A drone's motor stands on the housing of its driver board. Design that housing. Datum: the motor's axis, on the floor plate's upper face; x outward.

- Floor plate: x = -84 to 46, 64 mm wide, corners 7 mm. Two M3 screws come up through it at (-78, ±26).
- Motor: a 76 mm base seated at z = 20, with a 33.9 mm spigot 2.5 mm deep. Four M4 screws from below pass at (±16, ±27.5). Three sleeved pins, 6.1 mm across, come down at x = -25, y = 0 and ±14. A self-adhesive silicone pad, 12 x 40 x 3 mm, sits under the roof there and seals round their sleeves.
- The rotor turns above z = 27, 90 mm across.
- Board: x = -79 to 40, 54 mm wide, top at z = 3.6; cut in to ±22 mm between x = ±25 and to ±19 mm behind x = -71. It needs 20 mm free above it for x = -80 to -53, y = ±18.
- Thrust 200 N, torque up to 8 N m; IPX4; the board's heat must escape.
- 1,200 a year.

The housing has to carry a motor, shed heat and keep spray out, so it is a metal box, milled from 6061-T6 flat bar with the hollow side first. Milling needs no die for 1,200 a year.

Walls are 2.5 mm and the roof 3 mm. At the four motor screws the walls thicken inward to y = ±23, into the board's cut-outs. These solid columns take the screws' clamping force, so the thin roof doesn't.

The roof's top is at z = 20 under the motor. Behind x = -49 it rises to z = 27 for the tall components, 4 mm clear of the rotor. The side walls of this raised part are 11.5 mm thick.

A 1.2 mm deep rebate in the lower rim takes a 1.5 mm gasket. The rim therefore lands metal to metal and squeezes the gasket by a fifth. A groove round the 34 mm spigot hole holds an O-ring under the motor's base. The pins pass outside this ring, through 6.5 mm holes that the silicone pad seals.

The part in CadQuery (millimetres):

```python
"""Motor mount. The floor plate's upper face, the brief's z = 0, is at z = 26 here."""

import cadquery as cq

M4_CLEAR = 4.5
M3_DEEP = 8  # blind threads
SIDES = (-1, 1)
POD_X, POD_W, POD_FLOOR_Z, POD_TOP, POD_WALL, POD_ROOF, HOOD_X, HOOD_TOP = (-84, 46), 64, 26, 46, 2.5, 3, -49, 53
MOTOR_SCREWS = [(a * 16, s * 27.5) for a in SIDES for s in SIDES]
POD_SCREWS = [(-78, s * 26) for s in SIDES]
POD_REBATE = (1.2, 1.2)
SPIGOT_RING, SPIGOT_GROOVE = (36, 1.5), (2, 1.2)
PHASE_AT, PHASE_HOLE = [(-25, y) for y in (-14, 0, 14)], 6
SPIGOT_D = 34


def both_sides(half):
    return [*half, *[(x, -y) for x, y in reversed(half)]]


def oblong(x0, x1, width, z0, z1):
    """A box between two values on x and z, centred on y."""
    return cq.Workplane("XY", origin=((x0 + x1) / 2, 0, z0)).box(x1 - x0, width, z1 - z0, centered=(True, True, False))


def pod_room(height):
    """The hollow of the motor mount, with its bosses"""
    side, boss, front, back = POD_W / 2 - POD_WALL, 23, POD_X[1] - POD_WALL, POD_X[0] + POD_WALL
    waist = [(x + dx, y) for x in (16, -16) for dx, y in ((9, side), (4, boss), (-4, boss), (-9, side))]
    points = both_sides([(front, side), *waist, (back + 9, side), (back + 9, side - 9), (back, side - 9)])
    return (
        cq.Workplane("XY", origin=(0, 0, POD_FLOOR_Z))
        .polyline(points)
        .close()
        .extrude(height)
        .edges("|Z")
        .fillet(4.2)
    )


def pod_rebate():
    return (
        pod_room(POD_REBATE[1])
        .faces(">Z")
        .wires()
        .toPending()
        .offset2D(POD_REBATE[0])
        .extrude(-POD_REBATE[1], combine=False)
    )


def hood_room():
    return (
        oblong(POD_X[0] + POD_WALL, HOOD_X - POD_WALL, POD_W - 2 * POD_WALL - 18, POD_FLOOR_Z, HOOD_TOP - POD_ROOF)
        .edges("|Z")
        .fillet(4.2)
    )


floor = cq.Workplane("XY", origin=(0, 0, POD_FLOOR_Z))
top = cq.Workplane("XY", origin=(0, 0, POD_TOP))

part = (
    oblong(*POD_X, POD_W, POD_FLOOR_Z, HOOD_TOP)
    .edges("|Z")
    .fillet(7)
    .cut(oblong(HOOD_X, POD_X[1], POD_W, POD_TOP, HOOD_TOP))
    .cut(pod_room(POD_TOP - POD_ROOF - POD_FLOOR_Z))
    .cut(hood_room())
    .cut(pod_rebate())
)

# the spigot's hole and the O-ring's groove
part = part.copyWorkplane(floor).circle(SPIGOT_D / 2).cutBlind(POD_TOP - POD_FLOOR_Z)
part = (
    part.copyWorkplane(top)
    .circle(SPIGOT_RING[0] / 2 + SPIGOT_GROOVE[0])
    .circle(SPIGOT_RING[0] / 2)
    .cutBlind(-SPIGOT_GROOVE[1])
)

result = (
    part.copyWorkplane(floor)
    .pushPoints(PHASE_AT)
    .circle((PHASE_HOLE + 0.5) / 2)
    .cutBlind(POD_TOP - POD_FLOOR_Z)
    .pushPoints(MOTOR_SCREWS)
    .circle(M4_CLEAR / 2)
    .cutBlind(POD_TOP - POD_FLOOR_Z)
    .pushPoints(POD_SCREWS)
    .circle(3 / 2)
    .cutBlind(M3_DEEP + 1)
)
```
